A toy robot rolls on powered feet. This part is the outer shell half of the left one. Forward sizes are from the ankle axis, heights from the floor, widths outward from the foot's middle.

- Ankle, 32.5 high: the shin's 13.2 mm lug, ending 12.4 out, turns 12° each way. Its bore is 7.35 mm at the foot's middle and widens outward by 0.85° a side. The shin itself, up to 15.1 out and from −11 to 30, dips into the foot to 32 high.
- Ankle lever, 0.1 to 2.7 out: must turn with the foot. It has a 7.4 mm hole at the ankle and a 4.6 mm hole at −14.5, 30 high.
- Gearbox: side plate 13.9 out. Two 4.95 mm bosses reach 15.9 out, at 41.5 and −8.5, 10 high. The motor housing reaches 18.8 out, and the motor's rear bearing 19.1.
- Tyres on the same two axes: 20 mm across, 13.6 wide, touching the floor.
- Toe ornament at 42.9, 35.3 high, tilted 8°: an 8 × 5 mm stem with a flange below.
- Other shell half: 4.6 mm sockets, 1 mm deep, at the ankle, at −14.5, 30 high, and at 54.5, 18.5 high. Through each a 2.3 mm thread-forming screw reaches 5.4 mm into this half. A 1.9 mm pin hole at −22.7, 12 high.

It bears 55 N from the leg and 31 N at the lever's rear hole. Hard floors. 200,000 a year.

The foot is split lengthwise, so this ABS half can hold the gearbox, lever and ornament while the other half closes over them.

The ankle journal is 7.2 mm thick at the foot's middle and widens as the shin's bore does, which leaves the shin 0.15 mm of play. Three ribs tie it to a 20.6 mm barrel on the outside and stop 0.15 mm from the shin's lug.

A 4.4 mm heel post passes through the lever's rear hole. The load there is nearly vertical, so a vertical rib backs the post and also sets the lever's place across the foot. The post's ring section sees 31 / 12.4 = 2.5 MPa in shear.

The gearbox hangs by its bosses in two 5.1 mm sockets and needs no screws of its own here. Openings 19.6 mm long let the tyres through the sole, which stays at least 2.2 mm off the floor.

Screw posts at ankle, heel and toe, and a pin at the heel, line up the halves. The walls are 1.3 to 1.4 mm, and 1.2 to 1.9 mm at the barrel.

The model, in CadQuery:

```python
"""Left foot outer.

x runs forward from a point 18 mm ahead of the ankle axis, y up from the floor, z across from the foot's middle.
The half is drawn for the right foot, with its outside to +z, and mirrored at the end: the left one's outside looks to -z.
"""

import math
import cadquery as cq


def slope(degrees):
    return math.tan(math.radians(degrees))


def polar(centre, radius, degrees):
    return centre[0] + radius * math.cos(math.radians(degrees)), centre[1] + radius * math.sin(math.radians(degrees))


def moved(point, by):
    return point[0] + by[0], point[1] + by[1]


def oblong(x0, x1, y0, y1, r=0):
    return [(x0, y0, r), (x1, y0, r), (x1, y1, r), (x0, y1, r)]


WALL = 1.4
RIB = 1.2
DRAFT, FINE_DRAFT, PIN_DRAFT, SKIN_DRAFT, END_DRAFT = 1.0, 0.85, 0.6, 2.0, 1.5
PLAY = 0.15  # a side, between pieces that move
PILOT_D = 1.9
POST_D, BOSS_D = 4.4, 7.2  # screw post; ankle journal
SPIGOT = 1
RING_GAP = 1.2
RIM_PIN_D = 1.8
RIM_PIN_L = 2.2
RIM_BOSS_D = 3.8
ANKLE = (-18, 32.5)
ANKLE_D, ANKLE_FACE, ANKLE_LUG = 20.6, 21.9, 12.4
ANKLE_LEVER_T = 2.6
ANKLE_LEVER_Y = 0.1
FOOT = [(3.7, -38.3, 38.3, 18.7), (6, -40.8, 41.1, 20.5), (10, -42.5, 43.2, 21), (17, -42.4, 42.8, 21.1), (24, -41.3, 39.3, 20.7), (30, -39, 37.2, 19.2), (35, -36.8, 34.3, 15.5), (39, -34, 29, 9.5)]
BUMPER = [(3.4, -38.7, 38.7, 19.1), (6, -41.7, 42.1, 21.2), (10, -43.6, 44.4, 21.9), (16, -43.5, 44.3, 22), (21.5, -42.9, 43.2, 21.7), (25, -39.6, 37.2, 19.2)]
SOLE_PANS = [(oblong(-35, 34.5, 2.2, 8, 2), 14.3), (oblong(-18.4, 3.9, 3.2, 8, 1.5), 18.3)]  # shallow pans under the gearbox, and their half widths
SOLE_WINDOW = 9.8  # half length of the opening round each tyre
FOOT_FULL, FOOT_CROWN = (0.88, 0.72), 0.48
INSTEP_AT, INSTEP_ANGLE = (10, 37.4), 8
INSTEP = [(-50, -5), (50, -5), (50, INSTEP_AT[1] - 40 * slope(INSTEP_ANGLE)), INSTEP_AT, (-50, INSTEP_AT[1])]
ARCH = [(-18, -2), (-18, 9, 12), (-25, 21, 14), (-38, 25.5), (-38, 30), (24, 30), (24, 26), (9, 23, 13), (2.5, 9, 12), (2.5, -2)]  # between the heel and toe bumpers
FOOT_MOUTH, FOOT_MOUTH_W = oblong(-32.6, 14.7, 25, 52), 15.7  # where the shin goes in
DOME_AT = polar(INSTEP_AT, 15, -INSTEP_ANGLE)
DOME_STEM = (4, 2.5)
TOE_SCREW, HEEL_SCREW = (36.5, 18.5), (-32.5, 30)
FOOT_RIM_PINS = [(-40.7, 12)]
MODULE = 0.5
PINION_Z = 9
GEAR_Z = 37
IDLER_Z = 36
AXLE_GEAR_Z = 21
GEAR_T, PINION_T, WHEEL_T = 2, 2.3, 1.5  # plain gears; the two parts of a compound gear
DRIVE_X = -1.5  # the drive lies under the centre of mass
ROLLER_D = 20
ROLLER_W = 14.2
MOTOR_Z = 14.6
PIN_X, AXLE_Z = MODULE * (PINION_Z + GEAR_Z) / 2, ROLLER_D / 2
AXLE_X = PIN_X + math.sqrt((MODULE * (IDLER_Z + AXLE_GEAR_Z) / 2) ** 2 - (MOTOR_Z - AXLE_Z) ** 2)
AXLES = [(AXLE_X, AXLE_Z), (-AXLE_X, AXLE_Z)]
MOTOR_BOSS_H = 1.6
EYELET_WALL = 0.25
MOTOR_FACE = 7.4  # from the foot's middle, as are the next sizes
EYELET_SEAT = MOTOR_FACE + MOTOR_BOSS_H + EYELET_WALL + 0.05
PAD_FACE = EYELET_SEAT + RIB  # the plate's pads, on which the gears run
IDLER_FACE = PAD_FACE + PLAY
FIRST_FACE = IDLER_FACE + GEAR_T + PLAY
THRUST_FACE = FIRST_FACE + PINION_T + WHEEL_T + PLAY
GEARBOX_W = 13.9
AXLE_BOSS_W = 15.9
AXLE_BOSS_D = 5
GEAR_HOOD_W = THRUST_FACE + 0.25 + RIB
GEAR_HOOD = [(-22.6, 6.4, 3), (11.2, 6.4, 5), (11.2, 25.6, 10.5), (-22.6, 25.6, 10.5)]


def outline(corners, inset, z):
    """A polygon of corners (x, y) or (x, y, radius), drawn in by inset, at the height z."""
    points, count = [cq.Vector(c[0], c[1], z) for c in corners], len(corners)
    hand = math.copysign(1, sum(points[i - 1].cross(points[i]).z for i in range(count)))
    sides = [points[(i + 1) % count] - points[i] for i in range(count)]
    turns = [math.atan2(sides[i - 1].cross(sides[i]).z, sides[i - 1].dot(sides[i])) for i in range(count)]
    needs = [(c[2] if len(c) > 2 else 0) * abs(math.tan(t / 2)) for c, t in zip(corners, turns)]
    fits = [min(1, 0.97 * sides[i].Length / (needs[i] + needs[(i + 1) % count] + 1e-9)) for i in range(count)]
    bends = []
    for i in range(count):
        a, b, half = sides[i - 1].normalized(), sides[i].normalized(), abs(turns[i]) / 2
        tip = points[i] + cq.Vector(-(a + b).y, (a + b).x, 0) * (hand * inset / (1 + a.dot(b)))
        if not needs[i]:
            bends.append([tip])
            continue
        r = max(corners[i][2] * min(fits[i - 1], fits[i]) - inset * hand * math.copysign(1, turns[i]), 0.1)
        bends.append([tip - a * (r * math.tan(half)), tip + (b - a).normalized() * (r / math.cos(half) - r), tip + b * (r * math.tan(half))])
    edges = []
    for bend, following in zip(bends, bends[1:] + bends[:1]):
        if len(bend) > 1:
            edges.append(cq.Edge.makeThreePointArc(*bend))
        edges.append(cq.Edge.makeLine(bend[-1], following[0]))
    return cq.Wire.assembleEdges(edges)


def prism(corners, z0, z1, inset=0.0, draft=DRAFT, edge=0.0):
    """The outline from z0 up to z1. It narrows upward by draft, or widens if that is negative; edge rounds its top."""
    wires = [outline(corners, inset, z0), outline(corners, inset + (z1 - z0) * slope(draft), z1)]
    solid = cq.Workplane(obj=cq.Solid.makeLoft(wires, True))
    return solid.faces(">Z").edges().fillet(edge) if edge > 0 else solid


def peg(at, d, z0, z1, draft=DRAFT):
    """A round prism, d across at z0."""
    base, top = cq.Vector(at[0], at[1], z0), d / 2 - (z1 - z0) * slope(draft)
    if draft:
        return cq.Workplane(obj=cq.Solid.makeCone(d / 2, top, z1 - z0, base))
    return cq.Workplane(obj=cq.Solid.makeCylinder(d / 2, z1 - z0, base))


def turned(profile, at):
    """A solid of revolution about z from (radius, z) corners."""
    return cq.Workplane("XZ", origin=(at[0], at[1], 0)).polyline(profile).close().revolve(360, (0, 0, 0), (0, 1, 0))


def smoothed(rows, count=600):
    """Many rows at even steps, on curves that pass through the given ones and never overshoot."""
    steps = [math.hypot(b[0] - a[0], max(abs(v - u) for u, v in zip(a[1:4], b[1:4]))) for a, b in zip(rows, rows[1:])]
    rates = [[(v - u) / h for u, v in zip(a, b)] for a, b, h in zip(rows, rows[1:], steps)]
    inner = [[(p * k + q * h) / (h + k) if p * q > 0 else 0 for p, q in zip(a, b)] for a, b, h, k in zip(rates, rates[1:], steps, steps[1:])]
    inner = [[math.copysign(min(abs(s), 3 * abs(p), 3 * abs(q)), s) for s, p, q in zip(*three)] for three in zip(inner, rates, rates[1:])]
    first, last = ([max(0.2, 2 - s / r) * r if r else 0 for r, s in zip(rates[i], inner[i])] for i in (0, -1))
    slopes, out = [first, *inner, last], []
    for i in range(count + 1):
        s, k = i * sum(steps) / count, 0
        while k < len(steps) - 1 and s > steps[k]:
            s, k = s - steps[k], k + 1
        t, h = s / steps[k], steps[k]
        out.append([(1 + 2 * t) * (1 - t) ** 2 * a + t * (1 - t) ** 2 * h * p + t * t * (3 - 2 * t) * b + t * t * (t - 1) * h * q for a, b, p, q in zip(rows[k], rows[k + 1], slopes[k], slopes[k + 1])])
    return out


def hull(rows, wall=0.0, full=(0.8, 0.8), crown=0.5, stations=16):
    """Half of a sculpted body, lofted through rows (place along y, from, to, height over the parting) and drawn in by wall.
    full: how square each shoulder is (0.55 an ellipse, 1 nearly a box);
    crown: where the height peaks. All its sides and both ends lean in from the parting."""
    fine = smoothed(rows)
    start, end, sections = fine[0][0], fine[-1][0], []
    for k in range(stations):
        i = round(k * (len(fine) - 1) / (stations - 1))
        u, a0, a1, high = fine[i]
        if wall:
            u += wall * (1 - 2 * (u - start) / (end - start))
            near = [(r, math.sqrt(max(wall ** 2 - (r[0] - u) ** 2, 0))) for r in fine if abs(r[0] - u) <= wall + 1e-6]
            a0, a1, high = max(r[1] + w for r, w in near), min(r[2] - w for r, w in near), min(r[3] - w for r, w in near)
        p, q = fine[max(i - 5, 0)], fine[min(i + 5, len(fine) - 1)]
        tilt, peak = slope(END_DRAFT) * (1 - 2 * k / (stations - 1)), a0 + crown * (a1 - a0)
        quarters = []
        for a, f, column in ((a0, full[0], 1), (a1, full[1], 2)):
            lean = min(slope(SKIN_DRAFT) * f * high * min(math.hypot(1, (q[column] - p[column]) / (q[0] - p[0])), 3), 0.3 * abs(peak - a))
            inward = a + math.copysign(lean, peak - a)
            corners = [(a, -0.3), (inward, f * high), (peak + f * (inward - peak), high), (peak, high)]
            quarters.append([cq.Vector(x, u + tilt * z, z) for x, z in corners])
        sections.append(cq.Wire.assembleEdges([
            cq.Edge.makeBezier(quarters[0]),
            cq.Edge.makeBezier(quarters[1][::-1]),
            cq.Edge.makeLine(quarters[1][0], quarters[0][0]),
        ]))
    below = cq.Workplane(origin=(0, 0, -2.5)).box(200, 200, 5)
    return cq.Workplane(obj=cq.Solid.makeLoft(sections)).cut(below)


def boss(at, d, top, bottom=0.0):
    """A round boss that hangs from the wall toward the parting."""
    return peg(at, d, bottom, top, -FINE_DRAFT)


def pilot(at, end):
    """A tapered hole for a thread-forming screw."""
    r = PILOT_D / 2
    return turned([(0, 0), (r, 0), (r - end * slope(PIN_DRAFT), end), (0, end)], at)


def spigot(at):
    r = POST_D / 2
    return turned([(PILOT_D / 2, 0), (PILOT_D / 2, -SPIGOT), (r - 0.3, -SPIGOT), (r, 0.3 - SPIGOT), (r, 0)], at)


def rim_pin(at):
    r = RIM_PIN_D / 2
    return turned([(0, 0), (0, -RIM_PIN_L), (r - 0.3, -RIM_PIN_L), (r, 0.4 - RIM_PIN_L), (r, 0)], at)


def web(a, b, bottom, top, thick=RIB):
    """A rib from a to b."""
    across = math.degrees(math.atan2(b[1] - a[1], b[0] - a[0])) + 90
    return prism([polar(a, thick / 2, across), polar(b, thick / 2, across), polar(b, -thick / 2, across), polar(a, -thick / 2, across)], bottom, top, draft=-FINE_DRAFT)


def ringed_disc(at, d, face):
    """The barrel of a knee or ankle: a raised ring, a groove and a low dome."""
    r = d / 2
    return turned([(0, 0), (r + 0.3, 0), (r - 0.1, face - 1.1), (r - 0.9, face - 0.3), (r - 1.6, face - 0.3), (r - 1.7, face), (r - 4.2, face), (r - 4.5, face - 0.6), (r - 5.2, face - 0.6), (r - 5.7, face), (0, face + 0.3)], at)


def on_instep(along, up):
    return polar(polar(DOME_AT, along, -INSTEP_ANGLE), up, 90 - INSTEP_ANGLE)


def foot_form(wall):
    upper = hull(FOOT, max(wall - 0.1, 0), FOOT_FULL, FOOT_CROWN)
    form = upper.intersect(prism(INSTEP, 0, 30, wall))
    for pan, wide in SOLE_PANS:
        form = form.union(prism(pan, 0, wide - wall, max(wall - 0.1, 0)))
    # the bumpers are hollow too
    form = form.union(hull(BUMPER, wall, FOOT_FULL, FOOT_CROWN, stations=12).cut(prism(ARCH, -1, 30, -wall, -DRAFT)))
    if not wall:
        return form.union(ringed_disc(ANKLE, ANKLE_D, ANKLE_FACE))

    stem, axles = DOME_STEM[0] + PLAY, [moved(at, (DRIVE_X, 0)) for at in AXLES]
    form = form.union(peg(ANKLE, ANKLE_D - 2 * wall, 0, ANKLE_FACE - 1.8))
    form = form.union(prism(FOOT_MOUTH, 0, FOOT_MOUTH_W, edge=7).cut(peg(ANKLE, ANKLE_D + 0.3, ANKLE_LUG + RING_GAP, 18, -DRAFT)))
    for x, z in axles:
        form = form.union(prism(oblong(x - SOLE_WINDOW, x + SOLE_WINDOW, 0, 6), 0, ROLLER_W / 2 + 0.6))
    form = form.union(prism([on_instep(-stem, 1), on_instep(stem, 1), on_instep(stem, -3), on_instep(-stem, -3)], 0, DOME_STEM[1] + PLAY))

    form = form.cut(boss(ANKLE, BOSS_D, 22))
    for at in axles:
        form = form.cut(boss(at, AXLE_BOSS_D + 2.6, 22, GEARBOX_W + 0.05))
    for a in (30, 90, 150):  # the ribs tie the ankle's journal to its barrel
        form = form.cut(web(ANKLE, polar(ANKLE, ANKLE_D / 2 - 0.5, a), ANKLE_LUG + PLAY, 22))
    for at in FOOT_RIM_PINS:
        form = form.cut(boss(at, RIM_BOSS_D, 22))

    for at in axles:
        form = form.union(peg(at, AXLE_BOSS_D + 0.1, GEARBOX_W, AXLE_BOSS_W + 0.2, 0))  # the gearbox hangs in these by its axle bosses
        form = form.union(peg(at, AXLE_BOSS_D - 1, GEARBOX_W, 22).intersect(upper))
    # room for the gear hood in the right foot; in the left one the gears lie in the other half
    return form.union(prism(oblong(DRIVE_X + GEAR_HOOD[0][0] - 0.25, DRIVE_X - 18, AXLE_Z - 4.2, AXLE_Z + 4.2), GEARBOX_W - 1, GEAR_HOOD_W + 0.1))


FOOT_SCREWS = [ANKLE, HEEL_SCREW, TOE_SCREW]


def make_right_foot_outer():
    core = (
        foot_form(WALL)
        .cut(boss(HEEL_SCREW, POST_D, 22))
        .cut(boss(TOE_SCREW, POST_D, 22))
        .cut(web(moved(HEEL_SCREW, (0, 3.4)), moved(HEEL_SCREW, (0, -3.4)), ANKLE_LEVER_Y + ANKLE_LEVER_T, 22))  # shoulder for the ankle lever
        .union(pilot(ANKLE, 18.3))
        .union(pilot(HEEL_SCREW, 11))
        .union(pilot(TOE_SCREW, 12))
    )
    piece = foot_form(0).cut(core)
    for at in FOOT_SCREWS:
        piece = piece.union(spigot(at))
    for at in FOOT_RIM_PINS:
        piece = piece.union(rim_pin(at))
    return piece


result = make_right_foot_outer().mirror("XY")
```
